This piece joins a 0.5 kg gripper to a robot arm with an ISO 9409-1-50-4-M6 face: four M6 threads on a 50 mm circle at 45 degrees to x, a 31.5 H7 recess at least 4 mm deep, and a 6 mm dowel hole 25 mm out along x. Below it stands a post, 22 x 16 mm, on the same axis, whose end has M4 threads 8 mm deep at x, y = (-7, -4) and (7, 4), a 3.03 mm hole at (-7.5, 4.5) and a slot 3.06 mm wide at (7.5, -4.5), both 4.5 mm deep. The post must lie within 0.3 degrees of the arm's dowel under at most 0.8 N m from the arm's acceleration, indoors and dry, and 800 are needed a year.

The load is small, so location decides the shape. I turn a 63 mm disc, 7 mm thick, from 6061, with a pilot of 31.49 mm standing 3 mm into the arm's recess. Seat and pilot are cut in one chucking, so they are true to each other.

Four 6.6 mm holes pass the arm's screws. A 5.98 mm reamed hole holds a pressed 6 mm dowel, and two of 2.98 mm hold 3 mm dowels for the post. All three are reamed in one set-up, since their positions carry the heading from arm to post.

The M4 screws go in from the arm's side. Their 8 mm counterbores stop 5.5 mm above the lower face; a 4 mm head then ends at 9.5 mm, 0.5 mm below the top of the pilot, and can't touch the arm. That leaves 6.5 mm of an M4 x 12 in the post.

CAD program (CadQuery, mm):

```python
"""Arm flange."""

import cadquery as cq

BREAK = 0.3  # lead-ins and broken edges
PRESS = 0.02  # a hole for a pressed m6 pin or shaft is reamed so much under size
POST_SCREWS, POST_DOWELS = [(-7, -4), (7, 4)], [(-7.5, 4.5), (7.5, -4.5)]  # x, y, at each end of the post
POST_HOLE = 4.5
POST_DOWEL_D = 3
FLANGE_D, FLANGE_T, PILOT_D, PILOT_H = 63, 7, 31.49, 3  # ISO 9409-1-50-4-M6, pilot 31.5 g7 for the arm's H7 recess
FLANGE_CIRCLE = 50
FLANGE_HOLE = 6.6
DOWEL_D = 6
FLANGE_COUNTERBORE, FLANGE_SEAT, EDGE = 8, 5.5, 0.5


def section(*points):
    """Half the section of a round piece, from (diameter, z) corners."""
    return cq.Workplane("XZ").polyline([(d / 2, z) for d, z in points]).close()


top = FLANGE_T + PILOT_H
flange = section(
    (0, 0), (FLANGE_D - 2 * EDGE, 0), (FLANGE_D, EDGE), (FLANGE_D, FLANGE_T - EDGE), (FLANGE_D - 2 * EDGE, FLANGE_T),
    (PILOT_D, FLANGE_T), (PILOT_D, top - EDGE), (PILOT_D - 2 * EDGE, top), (0, top),
).revolve(360, (0, 0, 0), (0, 1, 0))

flange = (
    flange.copyWorkplane(cq.Workplane("XY", origin=(0, 0, FLANGE_T)))
    .polarArray(FLANGE_CIRCLE / 2, 45, 360, 4)
    .hole(FLANGE_HOLE)
)
flange = (
    flange.copyWorkplane(cq.Workplane("XY", origin=(0, 0, FLANGE_T)))
    .pushPoints([(FLANGE_CIRCLE / 2, 0)])
    .cskHole(DOWEL_D - PRESS, DOWEL_D + 2 * BREAK, 90)
)
flange = (
    flange.copyWorkplane(cq.Workplane("XY", origin=(0, 0, top)))
    .pushPoints(POST_SCREWS)
    .cboreHole(POST_HOLE, FLANGE_COUNTERBORE, top - FLANGE_SEAT)
)

# the underside, seen from below: y is reversed
underside = cq.Plane(origin=(0, 0, 0), xDir=(1, 0, 0), normal=(0, 0, -1))
flange = (
    flange.copyWorkplane(cq.Workplane(underside))
    .pushPoints([(x, -y) for x, y in POST_DOWELS])
    .cskHole(POST_DOWEL_D - PRESS, POST_DOWEL_D + 2 * BREAK, 90)
)

result = flange
```
